In a storage rack, every tote rests on a pair of these, one at each side; a machine has 224, so 8,960 are made a year. Each is carried by two 50 mm square steel posts, 470 mm apart between centres, and faces its partner across 370 mm between the posts' faces. The tote's floor is 315 mm wide and 425 long, its rim 340 by 450, and it weighs 30 kg full. A fork 186 mm wide rises between the pair, lifts the tote by 24 mm and draws it out lengthwise. Between calls the tote must not creep out of its slot at either end. Levels are 275 mm apart and a tote is 205 high, so little may hang below the resting face.

A single strip of 2 mm S235, laser cut and bent, does everything here. Even at 8,960 a year it needs no tool of its own, though a press tool could pay later.

The shelf is 60 mm wide. A pair leaves 250 mm between them: 32 mm a side for the fork, and 32 mm of bearing under each edge of the tote. A flange turned up 23 mm above the shelf is welded to both posts. Turned up, it leaves only the sheet's 2 mm below the resting face.

Half a tote is 150 N, about 42 mm from the bend. The flange is held only where it lies on the posts, over 50 mm of one and 34 mm of the other, so the bend carries the load there: 6 x 6,300 / (84 x 2²) = 113 MPa, under half of S235's yield point of 235 MPa.

Each end is bent up into a lip 12 mm high. It stops a creeping tote, and the 24 mm lift clears it by 12. The lips are 46 mm wide and stop short of the flange, so the bends don't meet in a corner. Overall length is 520 mm.

The part in OpenSCAD (millimetres):

```openscad
// Tote ledge.

$fn = 96;

INNER_Y = 355;
OUTER_Y = 825;
LEDGE_W = 60;
LEDGE_H = 25;
LEDGE_T = 2;
LEDGE_LEAD = 5;
LEDGE_LIP = 12;  // a lip at each end keeps the tote in its slot
LIP_W = 46;
AISLE = 640;  // clear between the ledges of two racks that face each other
RACK_Y = (INNER_Y + OUTER_Y) / 2;

LEDGE_L = 2 * RACK_Y - AISLE - 20;

t = LEDGE_T;
end = LEDGE_L / 2 - 3 * t;
eps = 0.01;

function arc(c, r, from, to, n = $fn / 4) =
    [for (i = [0:n]) let (a = from + (to - from) * i / n) c + r * [cos(a), sin(a)]];

// The section of a sheet with outer sizes w and h, bent at an inner radius of t.
module bent(w, h, t) {
    polygon(concat(
        [[0, h]],
        arc([2 * t, 2 * t], 2 * t, 180, 270),
        [[w, 0], [w, t]],
        arc([2 * t, 2 * t], t, 270, 180),
        [[t, h]]
    ));
}

module ledge() {
    difference() {
        rotate([90, 0, 0])
            linear_extrude(height = 2 * end, center = true)
                translate([0, -t])
                    bent(LEDGE_W, LEDGE_H, t);
        for (side = [-1, 1])
            translate([t / 2, side * end, LEDGE_H - t])
                rotate([45, 0, 0])
                    cube([2 * t, LEDGE_LEAD * sqrt(2), LEDGE_LEAD * sqrt(2)], center = true);
    }
    translate([LEDGE_W - LIP_W, 0, 0])
        rotate([90, 0, 90])
            linear_extrude(height = LIP_W)
                for (side = [0, 1])
                    mirror([side, 0])
                        translate([-LEDGE_L / 2, -t])
                            bent(LEDGE_L / 2 + eps, LEDGE_LIP + t, t);
}

ledge();
```
